This is the bottom of a small crane carrier's frame, and also the bottom of its oil tank. Measured from a datum on the centre line, x forwards, it lies between side plates whose inner faces are 357.3 mm apart, from the tail wall's rear face at x −703.8 to the nose plate at x 905. A 26 kg pump set stands on four rubber mounts with M8 threads at x −620 and −470, 100 mm to each side. The tank's rear wall stands at x 670, and its M10 × 1 drain plug sits at x 720, 30 mm left. Cylinder lugs stand beside the walls at x 245 and 325, and each pair pushes sideways with up to 22 kN. Rain gets into the bay behind the tank. We need 150 a year.

One flat plate can close both the frame and the tank, so there is no seam across the bottom to leak. I laser cut it from 4.76 mm S355, which welds to the walls around it. It measures 1,608.8 × 357.3 mm and fills the space between the side plates.

The thickness gives the M10 × 1 drain plug nearly five threads without a welded boss. It is also ample for the lugs: 22 kN spread over a 200 mm strip is 22,000 / (200 × 4.76) = 23 MPa.

Four 9 mm holes pass the M8 screws into the pump mounts from below. Two 20 mm holes, at x −330 and 400, let rain out of the dry bay. Both are well behind the tank wall at x 670.

CAD program (CadQuery, mm):

```python
"""Frame floor."""

import cadquery as cq

T5 = 4.76
T6 = 6.35
CLEAR = {3: 3.4, 4: 4.5, 5: 5.5, 6: 6.6, 8: 9, 10: 11, 12: 13.5, 16: 17.5}
SIDES = (1, -1)  # left, right
TAIL_X = -780
NOSE_X = 905
FRAME_Y = 185
INNER_Y = FRAME_Y - T6
DRAIN, DRAIN_D = (720, 30), 10
SLAB_THICK = 76.2
SLAB_X = TAIL_X + SLAB_THICK
MOTOR_X = -545
MOTOR_FEET = [(MOTOR_X + d, s * 100) for d in (-75, 75) for s in SIDES]


result = (
    cq.Workplane("XY")
    .moveTo((SLAB_X + NOSE_X) / 2, 0)
    .rect(NOSE_X - SLAB_X, 2 * INNER_Y)
    .pushPoints(MOTOR_FEET)
    .circle(CLEAR[8] / 2)
    .pushPoints([DRAIN])
    .circle(DRAIN_D / 2)
    .pushPoints([(-330, 120), (400, 120)])  # drains
    .circle(20 / 2)
    .extrude(T5)
)
```
